Top of the fork that holds a steered drive wheel. 120 a year. Datum: the steering axis, x toward the steering gearbox.

- Above: a slewing ring with a 170 mm pilot, a foot 230 mm across and eight M10 on a 200 mm circle. Its seat must be flat. Cables pass through its bore.
- Below: a wheel bracket 216 mm wide is welded on at y 58 to 78, with gussets at x ±95 reaching y 123. A notch 110 mm wide in the middle of its top edge lets the traction motor's cables through, so it meets the plate only from x ±55 to ±108.
- Steering gearbox, from below: 70 mm pilot at (185, 0), four M6 on a 100 mm circle at 63°, 153°, 243° and 333°. Its pinion meshes with the ring, so the 185 mm must be exact. Tooth force up to 7 kN.
- A 20 mm stop post is welded in at (238, 0).
- A pinion guard takes M4 at (185, ±44); a cable guide takes M5 at (±102, 0).
- Everything swings inside a 520 mm hole.
- Wheel load 5.9 kN.

The outline follows what it carries. A 250 × 270 mm body lies under the ring and reaches to y 145, past the gussets. A nose 110 mm wide runs out to x 255 for gearbox and stop post. Its corners are rounded to 40 mm, so the farthest point swings at 255.5 mm and clears the hole by 4.5 mm.

It is laser-cut from 15 mm S355, which welds well to the bracket. Fork and post are welded on first, because weld heat would spoil a finished seat. Then the ring's seat, 234 mm across and 1 mm deep, and both pilots are milled in one set-up. That holds the 185 mm gear centres. Four 6.6 mm holes at (±72, ±108) clamp the plate for this.

The ring stands almost directly over the bracket, so the wheel's load has a short way through the plate. The 170 mm bore leaves the cables free. The gearbox, guard and cable guide screw into tapped holes, so no nuts are needed.

The part in build123d (millimetres):

```python
"""Swivel plate."""

import math
from build123d import *

WELD_GAP = 0.3
SWIVEL_SHEET = 15
SWIVEL_SIZE = (250, 270)
SWIVEL_NOSE = (255, 110)
FACING = 1
INNER_SEAT = 234
JIG_HOLE = 6.6
SWIVEL_JIG = (72, 108)
INNER_PCD = 200
INNER_PILOT = 170
MODULE = 2
RING_TEETH = 155
PINION_TEETH = 30
STEER_PILOT, STEER_PCD, STEER_SKEW = 70, 100, 198  # the pinion passes the pilot; the motor lies beside the traction motor, clear of a wheel change
STOP_R = 238
POST_D = 20
HOOD_SCREW_Y = 44
GUIDE_SCREW_X = 102
PINION_X = MODULE * (RING_TEETH + PINION_TEETH) / 2
METRIC = {3: (5.5, 3, 2.5, 3.4, 0.5), 4: (7, 4, 3, 4.5, 0.7), 5: (8.5, 5, 4, 5.5, 0.8), 6: (10, 6, 5, 6.6, 1), 8: (13, 8, 6, 9, 1.25), 10: (16, 10, 8, 11, 1.5), 12: (18, 12, 10, 13.5, 1.75), 16: (24, 16, 14, 18.5, 2), 20: (30, 20, 17, 22, 2.5)}
CLEAR = {d: row[3] for d, row in METRIC.items()}
CUT = Mode.SUBTRACT


def polar(r, angle):
    return r * math.cos(math.radians(angle)), r * math.sin(math.radians(angle))


def bolt_circle(d, count):
    return [polar(d / 2, 360 * (k + 0.5) / count) for k in range(count)]


def corners(x, y):
    return [(x, y), (-x, y), (-x, -y), (x, -y)]


def shifted(points, x, y):
    return [(u + x, v + y) for u, v in points]


def both(half):
    return -half, half


def rounds(d, span, at=((0, 0),), on=Plane.XY, mode=Mode.ADD):
    """Cylinders square to a plane, between two heights above it."""
    with Locations(*[on.location * Pos(u, v, sum(span) / 2) for u, v in at]):
        Cylinder(d / 2, abs(span[1] - span[0]), mode=mode)


def holes(d, span, at=((0, 0),), on=Plane.XY):
    rounds(d, span, at, on, CUT)


HOOD_SCREWS = [(0, y) for y in both(HOOD_SCREW_Y)]
STEER_SCREWS = shifted([polar(STEER_PCD / 2, STEER_SKEW + 45 + 90 * k) for k in range(4)], PINION_X, 0)
GUIDE_SCREWS = [(x, 0) for x in both(GUIDE_SCREW_X)]

span, (nose, width) = (0, SWIVEL_SHEET), SWIVEL_NOSE
with BuildPart() as plate:
    with BuildSketch() as outline:
        with Locations((0, (SWIVEL_SIZE[1] - SWIVEL_SIZE[0]) / 2)):
            RectangleRounded(*SWIVEL_SIZE, 35)
        with Locations((nose / 2, 0)):
            RectangleRounded(nose, width, 40)
        fillet([v for v in outline.vertices() if abs(v.X - SWIVEL_SIZE[0] / 2) + abs(abs(v.Y) - width / 2) < 0.1], 15)
    extrude(amount=SWIVEL_SHEET)
    holes(INNER_PILOT, span)
    holes(INNER_SEAT, (SWIVEL_SHEET - FACING, SWIVEL_SHEET))
    holes(JIG_HOLE, span, corners(*SWIVEL_JIG))
    holes(CLEAR[10], span, bolt_circle(INNER_PCD, 8))
    holes(STEER_PILOT, span, [(PINION_X, 0)])
    holes(6, span, STEER_SCREWS)
    holes(5, span, GUIDE_SCREWS)
    holes(4, span, shifted(HOOD_SCREWS, PINION_X, 0))
    holes(POST_D + WELD_GAP, span, [(STOP_R, 0)])

result = plate.part
```
